A drone's small camera needs a round surround that covers the gap between its lens and its housing and keeps itself in place once the housing is shut. Take the front face of the circuit board, which is 33.1 mm wide and 22 mm high and centred on the lens, as datum: the lens, 8 mm in diameter, ends 10 mm ahead of it, on a holder 10 mm square and 4 mm high, and the housing's front wall has a 28.2 mm hole and lies from 0.9 to 2 mm ahead. The board is pressed forward when the housing closes. Inside, there is room for 31 mm from top to bottom, outside the part may reach 17 mm ahead of the board, and it must not shade a wide view; 100,000 are needed a year.

The housing already clamps the board forward, so the barrel can use that force and needs no screw or glue. A flange, 30 mm across and 0.9 thick, fills the space between board and front wall and traps it at the left and right, where the board reaches behind it.

From there a tube of 28 mm passes through the wall with 0.1 mm of play all round. It ends 12 mm ahead of the board, 10 mm outside the housing. Its front turns inward in a shallow dish with an 8.2 mm hole, and the lens stands 0.4 mm out of the dish's floor. The dish opens so flat that the rim stays outside a cone of about 79 degrees to each side of the axis.

I mould it in ABS with a 0.9 mm wall throughout, so the visible front does not sink, and paint it. The mould parts under the flange, and the gate sits there too, where the housing hides it.

CAD program (CadQuery, mm):

```python
"""Lens barrel. Stands on its flange, which lies inside the camera's front."""

import cadquery as cq

WALL = 0.9
CAMERA_WALL = 1.1
BARREL_D, BARREL_L, OPTIC_D = 28, 10, 8

r, top = BARREL_D / 2, WALL + CAMERA_WALL + BARREL_L
section = [
    (r - WALL, 0), (r + 1, 0), (r + 1, WALL), (r, WALL), (r - 0.4, top), (r - 3, top), (r - 4, top - 1), (OPTIC_D / 2 + 0.1, top - 2.4),
    (OPTIC_D / 2 + 0.1, top - 2.4 - WALL), (r - 3.6, top - 1 - WALL), (r - 2.6, top - WALL), (r - 0.4 - WALL, top - WALL),
]
barrel = (
    cq.Workplane("XZ")
    .polyline(section)
    .close()
    .revolve(360, (0, 0, 0), (0, 1, 0))
    .faces(">Z")
    .edges(cq.selectors.RadiusNthSelector(-1))
    .fillet(0.8)
)

result = barrel
```
